This axle carries the idler pulley of a toothed belt that moves a machine's gantry. It turns in a post and overhangs it on one side.

Datum: the post's inner face; positive toward the pulley.
- Two 688 ball bearings (8 x 16 x 5), at 0 to 5 and 23 to 28. Their inner rings are 10.6 mm outside and turn with the axle. They are pressed on, so the axle is 8 k5 (8.001 to 8.007 mm).
- The post's bore between them is 8.4 mm.
- A 2 mm spacer follows at 28, then the pulley from 30 to 50, bore 8 mm. Its M4 set screw is at 46.25.
- The belt's middle is at 37. Each strand pulls with up to 100 N, so the axle carries 200 N there.
- Speed up to 750 rpm, reversing.
- The axle must not wander toward the pulley.
- The inner bearing goes on first, on the bench.
- 800 needed a year.

The load hangs 11.5 mm outside the outer bearing's middle. That gives 200 x 11.5 = 2,300 N mm, and on an 8 mm shaft 2,300 / 50.3 = 46 MPa. Free-cutting stainless 303 carries this without hardening, and it doesn't rust under the pulley.

The axle is turned from bar. A 10.5 mm collar, 3 mm long, lies against the inner bearing and fixes the axial position. It is smaller than the 10.6 mm inner ring, so it can't rub on the standing outer ring. It also gives the axle a foot to stand on while the bearings are pressed on. From there the shaft runs 50.5 mm at one diameter, so bearings, spacer and pulley all follow from the same end.

A flat 6 mm long and 0.5 mm deep is milled under the pulley's set screw. It stops the pulley from slipping when the belt reverses, and keeps the screw's burr below the bore.

The part in CadQuery (millimetres):

```python
"""Y axle."""

import cadquery as cq

POST_W = 28
AXLE_D = 8  # k5, drawn at nominal size
COLLAR_D, COLLAR_L, SPACER_L = 10.5, 3, 2  # they bear on the inner rings only
FLAT_DEPTH = 0.5
Y_BELT_W = 10
PULLEY_FLANGE = 1.5
PULLEY_HUB = 7.5


def pulley_length(belt):
    return PULLEY_FLANGE + belt + 1 + PULLEY_HUB


Y_AXLE_L = POST_W + SPACER_L + pulley_length(Y_BELT_W)

length = Y_AXLE_L + 0.5
hub = Y_AXLE_L - PULLEY_HUB / 2

# The flat that a set screw bears on, toward +x.
flat = (
    cq.Workplane("XY", origin=(AXLE_D / 2 - FLAT_DEPTH, 0, hub))
    .box(AXLE_D / 2, AXLE_D, 6, centered=(False, True, True))
)

collar = cq.Workplane("XY").circle(COLLAR_D / 2).extrude(-COLLAR_L).faces("<Z").chamfer(1)
rod = cq.Workplane("XY").circle(AXLE_D / 2).extrude(length).faces(">Z").chamfer(0.5)

result = collar.union(rod).cut(flat)
```
